- Sacrificial end stop for the turning column of a heavy robot: it bears the drive's push, and in a crash it gives way before the reducer does.
- Datum: a flat face on the base with a central M10 thread. The stop stands square on it.
- A steel dog, wider than the stop, arrives from the other end and must be caught 120 mm from the face. Its flat is tilted by about 11°, so it touches one edge first.
- Room round the stop's axis: 17.5 mm toward a steel ring; upward to a passing lug 21 mm at the face, but 17.9 mm at the far end, as the face leans back by 1.5°.
- Push of the stalled drive: 70 kN. Crash: about 8.6 kJ, to be absorbed within 75 mm.
- Replaced on site after a crash. Indoors, dusty.
- 1,600 a year, and spares.

To absorb 8.6 kJ in 72 mm the stop must fold at a steady 120 kN or so. A solid 32 mm bar would resist with 190 kN, and a rubber buffer of this size would bottom out. A short, thick-walled tube of ductile mild steel folds.

I choose 32 mm outside and 24 inside, a section of 352 mm². The drive's 70 kN is then 198 MPa if evenly spread, under the steel's 235. Both this and the folding load are estimates to be tested.

The dog must press on the whole end for that. On one edge, 16 mm off the axis, 70 kN would bend the tube with 1,120 N m; over a section modulus of 2,200 mm³ that adds 510 MPa, some 700 in all and three times the yield. The tube's end is square to its axis, and I ask the dog's designer to cut the dog's flats back from their outer edge to meet it squarely, by 10.3° in plan and 1.5° in height, deepest at the inner lower corner. Until that is done, the tube doesn't bear the drive's push unharmed. I also ask for a dog 3 mm wider on its outside, as it now stops 2.4 mm short of the tube's outer edge. The cut ends 5 mm above the tube, as the passing lug pushes the dog by the upper part of the same flats. The dog then reaches the tube 1° later.

The tube is 120 mm long, turned from bar, with a 6 mm floor left at one end. One M10 screw goes in through the open bore and clamps that floor, so a folded tube comes off with one screw if its bore stays open. At 16 mm radius it clears the ring by 1.5 mm and the lug by 1.9 mm until it folds. Zinc plating keeps off rust.

CAD program (CadQuery, mm):

```python
"""Crush tube."""

import cadquery as cq

CLEAR = {3: 3.4, 4: 4.5, 5: 5.5, 6: 6.6, 8: 9, 10: 11, 12: 13.5, 16: 17.5, 20: 22}  # ISO 273 medium
LEAD = 0.5  # lead-in chamfer of shafts and seats

CRUSH_D = 32
CRUSH_BORE = 24
CRUSH_LENGTH = 120
CRUSH_BOLT_SIZE = 10
CRUSH_BOLT_GRIP = 6


def make_crush_tube():
    """z = 0 lies on the base's flat face, and the open end looks toward +z."""
    return (
        cq.Workplane("XY")
        .circle(CRUSH_D / 2)
        .circle(CLEAR[CRUSH_BOLT_SIZE] / 2)
        .extrude(CRUSH_LENGTH)
        .edges("%CIRCLE")
        .chamfer(LEAD)
        .faces(">Z")
        .workplane(origin=(0, 0, CRUSH_LENGTH))
        .hole(CRUSH_BORE, CRUSH_LENGTH - CRUSH_BOLT_GRIP)
    )


result = make_crush_tube()
```
